On each side of a rack console, this part ties the screen's hinge carrier to the moving member of a slide, in a gap of 3.15 mm between them. Taking y from the rack ears' front face and z from the drawer's underside, the slide offers screw holes at y 343 and 487, z 22; the hinge is screwed on at y 400 and 452, z 33, and passes on 6 N m; a catch turns on a shoulder screw at y 478, z 23, and is stopped by another at y 500. The catch's spring, 3.2 mm thick, lies at z 34.5 from y 459.5 to 472 and reaches 0.9 mm into the gap. Height is free from z 8 to 41, but from y 477 back only to 39.4, under the flange of the rack's rear bracket. All screws are M3 and come from either side, with no room for nuts; 4,000 a year, right and left.

Six screws have to hold in a 3.15 mm gap without nuts, so the part is the thickest plate that fits, 3 mm, and all six holes are tapped M3 right through. That gives up to six turns of thread each. With through threads and no bends, one piece fits right and left.

The slide's two screws are 144 mm apart. The hinge's 6 N m loads them with 6/0.144 = 42 N each, which is little for an M3.

The plate runs from y 332 to 506 and from z 11 to 39, so that every hole has metal round it. Behind y 459 its top drops to z 31. The catch's spring reaches into the plate's plane there, and its underside is at z 32.9. The corners are rounded to 2 mm.

It is DC01 steel, laser-cut, tumbled and zinc plated, since threads and a turning catch don't go well with paint.

The part in FreeCAD (millimetres):

```python
"""Side arm."""

import FreeCAD as App
import Part
from FreeCAD import Vector

HEAVY = 3
M3 = 3

RAIL_Z = 22
ACCESS = (57, 343, 487)
CARRIER_Y = (371, 459.5)
SIDE_ARM_Y = (332, 506)
SIDE_ARM_Z = (11, 39)
SIDE_ARM_TAIL = 31
LEVER_Y = 478
LEVER_Z = 23
LEVER_STOP = 22
LEVER_SCREWS = [(y, LEVER_Z) for y in (LEVER_Y, LEVER_Y + LEVER_STOP)]
RAIL_SCREWS = [(y, RAIL_Z) for y in ACCESS[1:]]
FLANGE_SCREWS = [(y, 33) for y in (400, 452)]

outline = [
    (SIDE_ARM_Y[0], SIDE_ARM_Z[0]),
    (SIDE_ARM_Y[1], SIDE_ARM_Z[0]),
    (SIDE_ARM_Y[1], SIDE_ARM_TAIL),
    (CARRIER_Y[1] - 0.5, SIDE_ARM_TAIL),
    (CARRIER_Y[1] - 0.5, SIDE_ARM_Z[1]),
    (SIDE_ARM_Y[0], SIDE_ARM_Z[1]),
]
points = [Vector(-HEAVY / 2, y, z) for y, z in outline]
arm = Part.Face(Part.makePolygon(points + points[:1])).extrude(Vector(HEAVY, 0, 0))
corners = [e for e in arm.Edges if abs(e.tangentAt(e.FirstParameter).x) > 0.99]
arm = arm.makeFillet(2, corners)

screws = [
    Part.makeCylinder(M3 / 2, HEAVY, Vector(-HEAVY / 2, y, z), Vector(1, 0, 0))
    for y, z in RAIL_SCREWS + FLANGE_SCREWS + LEVER_SCREWS
]

result = arm.cut(screws)
Part.show(result)
```
